Stray fields of up to 5 mT must be kept from a magnetic turn counter under the plastic end cap of a servo motor. Measure from the inside of the cap's end wall: the cap is 42.1 mm across there and widens toward its mouth. A 39 mm round board, fixed to the motor, has its top at 12.5 mm and its underside at 14.1 mm when the cap is home, and the counter sits on its top. The piece travels with the cap, whose rim engages the motor only over the last 4 mm of closing; before that, nothing guides it. A five-wire lead in a grommet for a 7.5 mm hole leaves sideways at 7.6 mm. The yearly quantity is 40,000.

Soft steel leads the field round the counter, so the shield is a cup of DC01, drawn from a round blank and zinc plated. At 5 mT the wall carries roughly 5 x 41.6 / 0.8 = 260 mT, far below saturation, so 0.8 mm is thick enough.

The outside is 41.6 mm, which leaves at least 0.2 mm all round in the cap for adhesive. The inside is 40 mm and passes the board with 0.5 mm to spare.

Depth is a compromise. At 14.5 mm the rim ends just past the board's underside and encloses everything on top. When the rim reaches the board, the cap still has 2 mm to go, and by then its own rim is 2 mm engaged and guides it. A deeper cup would meet the board sooner.

The blank is about 63 mm for a 41 mm cup, a ratio of 1.5, so one draw does it, with a 3.2 mm outer corner radius. The 7.5 mm hole is pierced from the side afterwards.

CAD program (CadQuery, mm):

```python
"""Magnetic shield. A drawn cup with a hole for the encoder lead. Its bottom lies against the cap's end wall at z = 0 and it opens toward -z, so a depth of 7.6 is z = -7.6."""

import cadquery as cq

CAP_END = 117.3
COVER_WALL = 2.2
SIGNAL_Z = 107.5
SHIELD_D, SHIELD_T, SHIELD_H, SHIELD_R, SHIELD_HOLE = 41.6, 0.8, 14.5, 3.2, 7.5    # the cap's rim is 2 in before the cup's rim meets the board

CAP_INSIDE = CAP_END - COVER_WALL

shield = (
    cq.Workplane("XY")
    .circle(SHIELD_D / 2)
    .extrude(-SHIELD_H)
    .faces(">Z")
    .edges()
    .fillet(SHIELD_R)
    .faces("<Z")
    .shell(-SHIELD_T)
)
lead_hole = (
    cq.Workplane("XZ")
    .center(0, SIGNAL_Z - CAP_INSIDE)
    .circle(SHIELD_HOLE / 2)
    .extrude(-SHIELD_D)
)

result = shield.cut(lead_hole)
```
